This pinion takes the drive from a 12,000 rpm brushed motor to the first gear of a small rover's axle. From the motor's mounting face, the 2.3 mm shaft is 13.6 mm long, with a 0.3 mm deep flat over its last 8 mm; the mating gear has 42 teeth of module 0.8, a 20 degree pressure angle and a profile shift of -0.3, lies between 2.8 and 7.4 mm, and has its axis 21.6 mm away. The ratio must be 3.5:1, the torque reaches 22 mN m at stall, and the pinion must come off with a hand tool; three are needed a year.

A ratio of 3.5 against 42 teeth gives 12 teeth. Unshifted, they would be undercut: a 20 degree tooth needs a shift of 1 - 12 x sin²20° / 2 = 0.30. I use +0.3, which cancels the mating gear's shift and keeps the standard 21.6 mm centres.

The tooth load at stall is only 22 / 4.8 = 4.6 N, so free-machining brass is strong enough. The blank is turned and drilled in one chucking and then hobbed, which keeps the teeth true to the bore at motor speed.

The toothed part is 4.6 mm wide. Beyond it, away from the motor, is a 5 mm hub with an M2.5 set screw that lands on the shaft's flat. The hub is 7.8 mm across, just under the 8.1 mm root circle, so the hob runs out over it. The 2.35 mm bore slides on by hand.

The part in OpenSCAD (millimetres):

```openscad
// Motor pinion. Z points away from the motor, from the near face of the teeth,
// which lies 2.8 mm from the motor's mounting face.

$fn = 96;
eps = 0.01;

PRESSURE_ANGLE = 20;
BACKLASH = 0.16;
GEAR_SHIFT = 0.3;
DRIVE_MODULE = 0.8;
PINION_TEETH = 12;
STAGE_FACE = 4.6;
PINION_BORE = 2.35;
PINION_HUB_D = 7.8;
PINION_HUB = 5;
PINION_SCREW_D = 2.5;
PINION_SCREW_Z = STAGE_FACE + PINION_HUB / 2;

function degrees(a) = a * 180 / PI;
function polar(r, a) = [r * cos(a), r * sin(a)];

// Points of the arc, shorter than a half circle, from a through b to c.
function arc(a, b, c, steps = 16) =
    let (
        u = b - a,
        v = c - a,
        d = 2 * (u.x * v.y - u.y * v.x),
        centre = a + [v.y * (u * u) - u.y * (v * v), u.x * (v * v) - v.x * (u * u)] / d,
        r = norm(a - centre),
        from = atan2(a.y - centre.y, a.x - centre.x),
        to = atan2(c.y - centre.y, c.x - centre.x),
        turn = (to - from + 540) % 360 - 180
    )
    [for (i = [0 : steps]) centre + polar(r, from + turn * i / steps)];

// Half the angle that an involute tooth fills at rise above its pitch circle.
function half_tooth(teeth, module_size, shift, rise) =
    let (
        pitch_r = teeth * module_size / 2,
        there = acos(min(1, pitch_r * cos(PRESSURE_ANGLE) / (pitch_r + rise))),
        thick = PI / 2 + 2 * shift * tan(PRESSURE_ANGLE) - BACKLASH / 2 / module_size
    )
    degrees(thick / teeth + tan(PRESSURE_ANGLE) - tan(there)) - PRESSURE_ANGLE + there;

function flank_rises(teeth, module_size, shift, addendum) =
    let (
        root = (shift - 1.25) * module_size,
        tip = (shift + addendum) * module_size,
        base = max(root + 0.2 * module_size, teeth * module_size / 2 * (cos(PRESSURE_ANGLE) - 1))
    )
    [root, base, (base + tip) / 2, tip];

// A gear's outline from four [radius, half angle] points of its flank, root first.
module toothed(teeth, flank) {
    points = [for (p = flank) polar(p[0], p[1])];
    upper = concat([points[0]], arc(points[1], points[2], points[3]));
    lower = [for (i = [len(upper) - 1 : -1 : 0]) [upper[i].x, -upper[i].y]];

    circle(r = flank[0][0]);
    for (i = [0 : teeth - 1])
        rotate(i * 360 / teeth)
            polygon(concat([[0, 0]], upper, lower));
}

module spur(teeth, module_size, shift = 0, addendum = 1) {
    rises = flank_rises(teeth, module_size, shift, addendum);
    toothed(teeth, [for (r = rises)
        [teeth * module_size / 2 + r, half_tooth(teeth, module_size, shift, r)]]);
}

difference() {
    union() {
        linear_extrude(height = STAGE_FACE)
            spur(PINION_TEETH, DRIVE_MODULE, GEAR_SHIFT);
        cylinder(d = PINION_HUB_D, h = STAGE_FACE + PINION_HUB);
    }
    translate([0, 0, -eps])
        cylinder(d = PINION_BORE, h = STAGE_FACE + PINION_HUB + 2 * eps);
    translate([0, 0, PINION_SCREW_Z])
        rotate([90, 0, 90])
            cylinder(d = PINION_SCREW_D, h = PINION_HUB_D);
}
```
